The thin belly of our drone needs help where the legs push on it. Datum: the hull's axis, with x and y level. The belly is flat to 156 mm radius, then rises as a quarter ellipse, 70 mm wide and 100 mm high. A stiff deck inside ends at 155 mm. At each of four places a leg fitting bears on a strip 34 mm long in x and 12 mm wide, centred at x = ±60, y = ±130, with M4 screws at x = ±49 and ±71. At the two rear places another M4 screw passes at x = ±88, y = −116. Landing on one side pushes a fitting up with 1.5 kN, and the load must get past the deck's edge into the curved wall. One part should serve all four places. Count on 600 a year, out in the weather.

A patch between belly and fitting does this, bonded on and clamped by the fitting's own screws. It is 2 mm 5052, laser cut and then pressed to the belly's curve.

It measures 48 mm outward by 62 mm across and reaches from 127 to 175 mm radius. That covers the fitting's whole strip and runs 20 mm past the deck's edge. There the belly has risen nearly 4 mm, so the load enters a curved wall instead of bending a flat sheet at the edge of the deck. The corners are rounded to 12 mm.

The centre line runs through the outer leg screw, at about 61° from x. The holes for the other leg screw and for the rear screw are repeated on both sides of that line. This makes five holes of 4.5 mm, and the same part fits left, right, front and rear.

The part in OpenSCAD (millimetres):

```openscad
// Leg doubler. Bonded to the belly, it carries a leg's load past the deck's edge into the curved wall.

$fn = 96;

M4_CLEAR = 4.5;
BELLY_Z = -100;
BELLY_R = 156;
HUB_R = 226;
LEG_Y = 130;
LEG_SOCKET_X = 60;
LEG_SCREW_PITCH = 22;
DOUBLER = [48, 62];
DOUBLER_T = 2;
DOUBLER_R = 12;
DOUBLER_AT = 151;
DOUBLER_ANGLE = atan2(LEG_Y, LEG_SOCKET_X + LEG_SCREW_PITCH / 2);
PANEL_POST = [88, 116];
LEG_SCREWS = [for (side = [-1, 1]) [LEG_SOCKET_X + side * LEG_SCREW_PITCH / 2, LEG_Y]];

// Half the section of the belly and its rounded edge, with a skin laid on it.
module belly(skin = 0) {
    arc = [for (a = [-90:0])
        [BELLY_R + (HUB_R - BELLY_R + skin) * cos(a), (skin - BELLY_Z) * sin(a)]];
    polygon(concat([[0, 0], [0, BELLY_Z - skin]], arc));
}

// The skin around the doubler's place, as a sector about the body's axis.
module belly_skin() {
    sector = 30;
    margin = 6;
    rotate([0, 0, -sector / 2])
        rotate_extrude(angle = sector, $fn = 720)
            intersection() {
                difference() {
                    belly(DOUBLER_T);
                    belly();
                }
                translate([DOUBLER_AT - DOUBLER[0] / 2 - margin, BELLY_Z - 2 * DOUBLER_T])
                    square([DOUBLER[0] + 2 * margin, 30]);
            }
}

// Along x from the body's axis. It has the holes of a leg socket and of a panel post on both sides, so that it fits all four places.
module doubler_outline() {
    difference() {
        translate([DOUBLER_AT, 0])
            offset(r = DOUBLER_R)
                square([DOUBLER[0] - 2 * DOUBLER_R, DOUBLER[1] - 2 * DOUBLER_R], center = true);
        for (side = [0, 1])
            mirror([0, side])
                for (screw = concat(LEG_SCREWS, [PANEL_POST]))
                    rotate(-DOUBLER_ANGLE)
                        translate(screw)
                            circle(d = M4_CLEAR);
    }
}

intersection() {
    translate([0, 0, BELLY_Z - 2 * DOUBLER_T])
        linear_extrude(height = 2 * DOUBLER_T - BELLY_Z)
            doubler_outline();
    belly_skin();
}
```
